- Closes the back of a robot joint's motor, holds its rear bearing and brake, and supports the plate that carries the drive board.
- Datum: the motor case's rim, 107 mm outside and 95.04 mm inside, with M3 threads on a 101 mm circle at 0, 120 and 240°.
- Bearing 35 x 47 x 7, from 5 mm inside the rim to 2 mm outside, with a 1.5 mm spring washer behind it.
- Brake: 80 mm across, seated 6 mm above the rim, with three M3 screws on a 72 mm circle at 60, 180 and 300°; 5 N m.
- Board plate: 41 mm above the rim, with four M3 screws on the 101 mm circle at 60, 160, 200 and 300°.
- The board's heat must reach the motor case.
- Leads come out sideways, and keys must reach the set screws of the brake's hub and of the encoder, at 120 and 240°, 27 and 33 mm above the rim.
- 300 a year.

Heat asks for a solid path, so the shield grows a 6 mm wall, 35 mm high, in place of thin posts. In 6061 it costs about 0.13 K for each watt. The same wall stands round the brake.

Three 16 mm windows are milled down the wall at 0, 120 and 240°. They let leads out and keys in, and they open the way to the screws that hold the shield to the case.

The bearing's seat and the 2 mm high pilot that enters the case are turned in one set-up, since together they centre the shaft. The seat is 8.5 mm deep, for the bearing and its spring. A lip with a 41 mm opening backs the spring.

The M3 threads for the board plate go into the middle of the wall's top, with 1.5 mm of metal on each side.

The part in OpenSCAD (millimetres):

```openscad
// Medium end shield. z runs from the open end of the joint's housing toward the board plate; the motor case's rim lies at z = 97.5.

$fn = 192;
eps = 0.01;

// M3
PITCH = 0.5;
CLEAR = 3.4;

LEAD = 0.5;  // lead-in chamfer
PLAY = 0.05;
SLIP = 0.02;
WINDOW = 16;
WINDOW_ANGLES = [0, 120, 240];
POST_ANGLES = [60, 160, 200, 300];
BRAKE_ANGLES = [60, 180, 300];
POST_HIGH = 35;
POST_WALL = 6;
SHIELD = 6;
SNAP_RING = [1.5, 2.3];
SNAP_LAND = 2;

gear_long = 42;
out_z = 5;
case = 107;
front_lift = -2;
stator = 95;
stack = 28;
winding = 5;
front = [45, 58, 7];
rear = [35, 47, 7];
brake = 80;

gear_top = out_z + gear_long;
front_z = gear_top + front_lift;
wall_z = front_z + front[2];
floor_z = wall_z + SNAP_RING[0] + SNAP_LAND;
stack_z = floor_z + 1 + winding;
stack_top = stack_z + stack;
case_top = stack_top + winding + 3;
rear_z = case_top - 5;
shield_top = case_top + SHIELD;
carrier_z = shield_top + POST_HIGH;
post_pcd = (case + stator) / 2;
brake_pcd = brake - 8;

function toward(here, other, d) =
    let (p = [here[0], here[1]], q = [other[0], other[1]])
    p + (q - p) * d / norm(q - p);

// An outline whose corners with a third number are chamfered by that much.
function broken(points) =
    let (n = len(points))
    [for (i = [0 : n - 1])
        let (here = points[i], before = points[(i + n - 1) % n], after = points[(i + 1) % n])
        each len(here) == 2
            ? [here]
            : [toward(here, before, here[2]), toward(here, after, here[2])]];

module at_angles(pcd, angles, z = 0) {
    for (a = angles)
        rotate([0, 0, a])
            translate([pcd / 2, 0, z])
                children();
}

// Goes down from z = 0.
module bore(d, deep) {
    translate([0, 0, -deep])
        cylinder(d = d, h = deep + eps);
}

// A blind thread, with the tap drill's run-on under it.
module tap(size, deep) {
    bore(size, deep);
    bore(size - PITCH, deep + 2 * PITCH);
}

module end_shield_section() {
    seat = (rear[1] + SLIP) / 2;
    lip = rear[1] / 2 - 3;
    pilot = (stator - PLAY / 2) / 2;
    floor = rear_z + rear[2] + 1.5;
    r = case / 2;
    post = case / 2 - POST_WALL;
    polygon(broken([
        [seat, rear_z, LEAD],
        [seat + 3, rear_z, LEAD],
        [seat + 3, case_top - 2],
        [pilot, case_top - 2, LEAD],
        [pilot, case_top],
        [r, case_top, LEAD],
        [r, carrier_z, LEAD],
        [post, carrier_z, LEAD],
        [post, shield_top],
        [lip, shield_top, LEAD],
        [lip, floor],
        [seat, floor]
    ]));
}

// The cutter's three ways through the end shield's wall.
module windows() {
    reach = POST_WALL + 2 + WINDOW / 2;
    at_angles(case + WINDOW, WINDOW_ANGLES)
        hull()
            for (x = [-reach, reach])
                translate([x, 0])
                    circle(d = WINDOW);
}

difference() {
    rotate_extrude()
        end_shield_section();
    translate([0, 0, shield_top])
        linear_extrude(POST_HIGH + eps)
            windows();
    at_angles(post_pcd, WINDOW_ANGLES, shield_top)
        bore(CLEAR, SHIELD + eps);
    at_angles(brake_pcd, BRAKE_ANGLES, shield_top)
        bore(3, SHIELD + 2 + eps);
    at_angles(post_pcd, POST_ANGLES, carrier_z)
        tap(3, 7.5);
}
```
